Where two cabinet doors meet, this upright closes the right-hand one, which is 418 mm high and 15 mm thick and turns about a pin 282.75 mm from the meeting edge and 2.5 mm in front of the face; the other door is only 2.5 mm away. On a line 18 mm from the meeting edge, a handle with M4 threads sits on the front at heights 185 and 233, and a catch plate 1.5 mm thick on the rear at height 409, with a 3 x 12 mm screw and two pips, 1.9 mm across and 1.2 mm high, 9.5 mm either side. The far edge receives rail tenons and a panel tongue 4.8 mm thick and up to 9.9 mm long, 4 to 9 mm behind the face. People lean on it with 100 N, in a damp room; 20,000 a year.

The tight gap shapes the meeting edge. If it were square, its rear corner would lie 283.3 mm from the pin and the front one 282.8 mm, so it would swing 0.5 mm into the gap. A 4 degree bevel takes 1 mm off the rear and brings that corner inside the front one's arc.

The stile is 15 mm MDF of the moisture-resistant grade MDF.H, as the room is damp, 36 mm wide, sawn on the bevel, then grooved 5 x 10 mm from end to end for the tenons and the panel. Every edge is sealed, and the door is painted after gluing.

The handle's screws come from behind through plain 4.5 mm holes, so the front shows none. The catch plate has one screw, with a 2 mm pilot 11 mm deep. Two holes 1.7 mm deep take its pips and keep it from turning on that screw. Glued to the rails and panel, the stile passes a leaning hand's load into the whole frame.

CAD program (CadQuery, mm):

```python
"""Right handle stile.

z = 0 lies at mid-height, 209 mm above the door's lower edge; x = 0 lies 18 mm from the meeting edge,
which is on the -x side; the front face is at y = 0 and the rear at y = 15.
"""

from math import radians, tan
import cadquery as cq

SIDE_H = 422
SMALL_L = 12
SMALL_PILOT = 2
LARGE_CLEAR = 4.5
PILOT_SPARE = 0.5  # a pilot hole is so much deeper than its screw
STILE_W = 36
GAP, DOOR_T = 2, 15
BEVEL = 4  # the meeting edges fall back, so that their rear corners swing clear of each other
DOOR_H = SIDE_H - 2 * GAP
GROOVE_W, GROOVE_DEPTH, FRONT_LIP = 5, 10, 4
HANDLE_CENTRES = 48
HANDLE_HOLES = (-HANDLE_CENTRES / 2, HANDLE_CENTRES / 2)
STRIKE_T = 1.5
STRIKE_DROP = 9
PIP_H = 1.2
PIP_X = 9.5
STRIKE_Z = DOOR_H / 2 - STRIKE_DROP
STRIKE_PILOT_DEPTH = SMALL_L - STRIKE_T + PILOT_SPARE
PIP_HOLE_DEPTH = PIP_H + PILOT_SPARE
HANDS = (-1, 1)


def handle_stile_outline():
    """Seen from its end, with the bevel on the meeting edge."""
    half = STILE_W / 2
    return [(-half, 0), (half, 0), (half, DOOR_T), (DOOR_T * tan(radians(BEVEL)) - half, DOOR_T)]


stile = (
    cq.Workplane("XY")
    .polyline(handle_stile_outline())
    .close()
    .extrude(DOOR_H / 2, both=True)
    .moveTo((STILE_W - GROOVE_DEPTH) / 2, FRONT_LIP + GROOVE_W / 2)
    .rect(GROOVE_DEPTH, GROOVE_W)
    .extrude(DOOR_H / 2, both=True, combine="cut")
)

# On the rear face, points are given as (z, x)
stile = (
    stile.copyWorkplane(cq.Workplane("ZX", origin=(0, DOOR_T, 0)))
    .pushPoints([(z, 0) for z in HANDLE_HOLES])
    .hole(LARGE_CLEAR)
    .pushPoints([(STRIKE_Z, 0)])
    .hole(SMALL_PILOT, STRIKE_PILOT_DEPTH)
    .pushPoints([(STRIKE_Z, s * PIP_X) for s in HANDS])
    .hole(SMALL_PILOT, PIP_HOLE_DEPTH)
)

result = stile
```
